Gas leaves a turbomolecular pump through this stub, which joins the base to the backing line. All depths are in mm from the stub's outer face, toward the pump.
- Backing line: KF25 flange, 40 outside, recess 26.2 × 2.5, rim 3 thick, back sloping at 15°, with room behind it for the clamp.
- Base: flat seat at 16, M30 × 1 thread from there to 26.5, then a lead-in cone and a smooth 28 bore from 29.5 to 34, and a 23 passage beyond.
- Lock nut: M30 × 1, 5.2 thick, tightened against the seat.
- The passage carries process gas, sometimes corrosive, at up to 0.5 mbar, and should be as open as the base allows.
- The thread must stay outside the vacuum.
- The atmosphere pushes the stub inward with 0.101 × π × 14² = 62 N.
- Make 1,000 a year.

The thread has to stay in air, so the seal sits beyond it, on a plain nose of 27.95 mm that enters the base's smooth bore. An O-ring of 1.5 mm cord lies there 31 mm from the face, in a groove whose floor is 1.15 mm from the bore, which squeezes it by just over 20%.

The bore is 23 mm, like the passage behind it. That leaves 1.35 mm of wall under the groove; 24 mm would leave only 0.85. The outer 17 mm, clear of the groove, is opened to 24.

The M30 × 1 thread runs from 10.5 to 25 mm. The first 5.5 mm stand outside the base for the lock nut, and 8 mm engage fully in the base, ample for 62 N. Between the flange's back and the nut, 6 mm stays free for the clamp.

Stainless 304 resists most corrosive gas and gives a hard KF sealing face. Every surface is round, so the stub is turned from bar.

The model, in CadQuery:

```python
"""Outlet stub."""

import math
import cadquery as cq

EDGE = 0.4  # broken edges
PLAY = 0.05
KF_D, KF_RECESS, KF_NECK, KF_BORE = 40, 26.2, 28, 23  # KF25
KF_RIM, KF_RECESS_H, KF_TAPER, KF_EDGE = 3, 2.5, 15, 0.2
OUTLET_MOUTH_D, OUTLET_MOUTH_H = 24, 17
STUB_THREAD = (10.5, 25)  # from the flange's face
STUB_PITCH, STUB_L, STUB_SEAL = 1, 34, 31  # thread, length, place of the O-ring
GLAND = (1.15, 2)  # depth and width for a 1.5 mm O-ring

rim, recess, neck, bore = KF_D / 2, KF_RECESS / 2, KF_NECK / 2, KF_BORE / 2
back = KF_RIM + (rim - neck) * math.tan(math.radians(KF_TAPER))
thread, nose = neck + STUB_PITCH, (KF_NECK - PLAY) / 2
start, end = STUB_THREAD
depth, width = GLAND

# Half section; the flange's face lies on z = 0
stub = (
    cq.Workplane("XZ")
    .polyline([
        (bore, -KF_RECESS_H),
        (recess, -KF_RECESS_H),
        (recess, -KF_EDGE),
        (recess + KF_EDGE, 0),
        (rim - KF_EDGE, 0),
        (rim, -KF_EDGE),
        (rim, -KF_RIM),
        (neck, -back),
        (neck, -start + 2 * STUB_PITCH),
        (thread, -start),
        (thread, -end + STUB_PITCH),
        (nose, -end),
        (nose, -STUB_L + EDGE),
        (nose - EDGE, -STUB_L),
        (bore, -STUB_L),
    ])
    .close()
    .revolve(360, (0, 0), (0, 1))
)

groove = (
    cq.Workplane("XZ")
    .center(neck - depth / 2, -STUB_SEAL)
    .rect(depth, width)
    .revolve(360, (-(neck - depth / 2), 0), (-(neck - depth / 2), 1))
)
mouth = cq.Workplane("XY").circle(OUTLET_MOUTH_D / 2).extrude(-OUTLET_MOUTH_H)

result = stub.cut(groove).cut(mouth)
```
